The operator loads magnet discs through this plate, which covers a box with a pulse coil inside. The winding ends 34.5 mm below it, so no closed metal turn is allowed here.

Measure from the box's centre, x across and y to the rear.

- It rests on two steel rails that run front to rear, with M6 nuts at x ±130, y ±121 mm. The frame is welded, and nuts may be 0.7 mm off.
- The box's walls end 0.5 mm below the rails' tops. Their outer faces are at x ±150 and y ±144 mm, and the plate must cover them.
- A plastic bore liner, 59.5 mm in diameter, stands at x 0, y 57 mm and ends 6 mm above the rails. It grows 0.3 mm in diameter when hot. Its 68 mm collar lies 1.5 mm below the rails' tops, and the plate must keep it in.

An ejector pushed up too far lifts the liner against the plate; allow 100 N. The plate comes off, with a tool, for service. We make 40 a year.

A metal plate with a hole for the bore would be a closed turn just above the winding. Phenolic laminate carries no current, and at 40 a year it is routed from sheet without tooling.

The liner ends 6 mm above the rails, so a 6 mm plate finishes flush with it and leaves no step at the bore. The hole is 60 mm: 0.5 mm of play on the cold liner, and 0.2 mm when it is hot. It still overlaps the 68 mm collar by 4 mm all round, so the liner can't come out until the plate is off.

A 100 N push at mid-span, between screws 260 mm apart, bends the plate with 100 x 260/4 = 6,500 N mm. Across the 230 mm of width left beside the hole that is 6,500/(230 x 6²/6), about 5 MPa on average, which is little for this laminate.

The outline is 300 x 290 mm, flush with the side walls and 1 mm over the front and rear ones. Four 7.5 mm holes let the M6 screws shift 0.75 mm to meet nuts in a welded frame.

The part in CadQuery (millimetres):

```python
"""Top plate."""

import cadquery as cq

CLEAR = {4: 4.5, 5: 5.5, 6: 7.5, 8: 9, 10: 11}  # M6 wide, for a welded frame
TOP_W = 300
TOP_D = 290
PANEL_T = 6
TOP_SCREW_X, TOP_SCREW_Y = 130, 121
BORE_Y, BORE_D = 57, 60
SIDES = (-1, 1)


def corners(x, y, middle=0):
    return [(i * x, middle + j * y) for j in SIDES for i in SIDES]


TOP_HOLES = corners(TOP_SCREW_X, TOP_SCREW_Y)


plate = (
    cq.Workplane("XY")
    .rect(TOP_W, TOP_D)
    .pushPoints([(0, BORE_Y)])
    .circle(BORE_D / 2)
    .pushPoints(TOP_HOLES)
    .circle(CLEAR[6] / 2)
    .extrude(PANEL_T)
)

result = plate
```
